The hooked head of a gripper jaw rides on a rail carriage, and this part connects the two. Distances run outwards from the carriage's centre. The carriage is 104.6 mm long and 48 mm wide. It has four M6 threads, 50 mm apart along and 35 mm across, 8 mm deep. The head's side plates, 48 mm apart inside, are welded on from 169 to 272 mm.

An air cylinder pulls the head inwards with 1.15 kN on one side of the carriage. The ring pushes back on the other side, 183 mm away from that line. When flat, a hook may also carry 490 N of ring. Fixed plates pass 1 mm from the carriage on one side and 2.5 mm on the other, so nothing may stand out. The ring lies 17 mm beyond the carriage's threaded face, and this part must fit in between. We make 180 a year.

Pull and push do not line up: 1,155 N × 0.183 m = 211 Nm, and all of it bends this part between head and carriage. The width can only be the carriage's 48 mm, so thickness must carry it. At 15 mm the stress by the carriage's edge is about 117 MPa. At 10 mm it would be about 264 MPa, and the hook would lean away from the ring more than three times as far.

A flat S355 bar shape, 310 mm long, is enough. It begins 38 mm inside the carriage's centre, just past the inner screws, and ends flush with the head.

The four M6 screws are countersunk and sunk 1.5 mm deeper than flush. A standard 20 mm screw then enters 6.5 mm of the 8 mm thread without touching its bottom. The countersinks are 16.4 mm wide at the surface, and their centres lie 6.5 mm from the long edges, so each leaves a notch 1.7 mm deep in the part's side. The heads bear below these notches.

It is laser-cut, drilled in a jig so that any head fits any carriage, and painted after the head is welded on.

The model, in FreeCAD:

```python
"""Jaw slider.

x runs outwards from the ring's centre; the carriage's centre is at x = 782.7.
The face at z = 15 lies on the carriage, and the screws go in from z = 0.
"""

import FreeCAD as App
import Part
from FreeCAD import Vector

JAW_OPEN = 100
CLEAR = {3: 3.4, 4: 4.5, 5: 5.5, 6: 6.6, 8: 9, 10: 11, 12: 13.5, 16: 17.5, 20: 22, 24: 26}  # ISO 273 medium
SPOKE_TO = 940
RAIL25 = {"block": (104.6, 48), "grid": (50, 35)}
CARRIAGE_GAP = 5  # from an open jaw's carriage to the end of its rail, at SPOKE_TO
HEAD_TO = 1055
SLIDER_FROM = 745
SLIDER_T, SLIDER_SINK = 15, 1.5


def oblong(x0, x1, y0, y1, height, radius):
    box = Part.makeBox(x1 - x0, y1 - y0, height, Vector(x0, y0, 0))
    upright = [e for e in box.Edges if e.BoundBox.ZLength > height / 2]
    return box.makeFillet(radius, upright)


def grid(x, y):
    return [(i * x / 2, j * y / 2) for i in (-1, 1) for j in (-1, 1)]


def countersunk(m, x, y, depth, below=0):
    """For ISO 10642 heads."""
    radius, head = CLEAR[m] / 2, 1.12 * m + below
    sink = head - radius  # 90 degree countersink
    cone = Part.makeCone(head, radius, sink, Vector(x, y, 0))
    shank = Part.makeCylinder(radius, depth - sink + 1, Vector(x, y, sink))
    return cone.fuse(shank)


JAW_BLOCK_X = SPOKE_TO - CARRIAGE_GAP - JAW_OPEN - RAIL25["block"][0] / 2
HEAD_W = RAIL25["block"][1]
JAW_BLOCK_SCREWS = [(JAW_BLOCK_X + x, y) for x, y in grid(*RAIL25["grid"])]

plate = oblong(SLIDER_FROM, HEAD_TO, -HEAD_W / 2, HEAD_W / 2, SLIDER_T, 2)
for x, y in JAW_BLOCK_SCREWS:
    plate = plate.cut(countersunk(6, x, y, SLIDER_T, below=SLIDER_SINK))

result = plate.removeSplitter()
Part.show(result)
```
